The lower end of a laser gyro's can needs a lid that keeps magnetic fields out, as part of a shield that must weaken them at least twentyfold. Heights count up from the can's lower end. The housing's rim is 96.6 mm round and runs from 2 mm to 11 mm, where the housing steps out to 98 mm; a magnetic shroud, 98 mm inside, surrounds it from 1 mm upward, save for a window on the circuit board's side, and should pass its flux to the lid with as little gap as possible. A circuit board crosses the rim on one side at 11.4 mm. Three M2 screws enter the rim at 4.5 mm, at 30, 120 and 300°. The lid comes off for depot repairs, and 300 are made a year.

Flux must cross from shroud to lid, so the lid is a shallow cup whose skirt slips between rim and shroud. It is 98 mm outside and 96.8 mm inside: it touches the shroud and clears the rim by 0.1 mm.

The skirt is 11 mm high. Above the 2 mm corner that gives 9 mm of lap with the shroud, and it ends at the housing's step, 0.4 mm short of the board.

Mu-metal 0.6 mm thick does the shielding. On a closed can, permeability × thickness / diameter is 50,000 × 0.6 / 98 = 306, against 4.6 for ferritic stainless steel.

Spinning needs only a simple former, which suits 300 a year. Forming and drilling spoil the permeability, so the hydrogen anneal comes last. Three 2.4 mm holes pass the screws.

CAD program (CadQuery, mm):

```python
"""Bottom cover."""

import cadquery as cq

CAN_D = 98
CAN_R = CAN_D / 2
CLEAR = {2: 2.4, 2.5: 2.7, 3: 3.4}  # clearance holes
SHEET = 0.6
BOTTOM_SKIRT = 11
COVER_CORNER = 2
COVER_SCREW_AT = (30, 120, 300)
COVER_SCREW_IN = 4.5

skirt = BOTTOM_SKIRT
holes = COVER_SCREW_AT

cover = (
    cq.Workplane("XY")
    .circle(CAN_R)
    .extrude(skirt)
    .faces("<Z")
    .edges()
    .fillet(COVER_CORNER)
    .faces(">Z")
    .shell(-SHEET)
)

screw_hole = cq.Workplane("YZ", origin=(CAN_R, 0, COVER_SCREW_IN)).circle(CLEAR[2] / 2).extrude(-3)
for a in holes:
    cover = cover.cut(screw_hole.rotate((0, 0, 0), (0, 0, 1), a))

result = cover
```
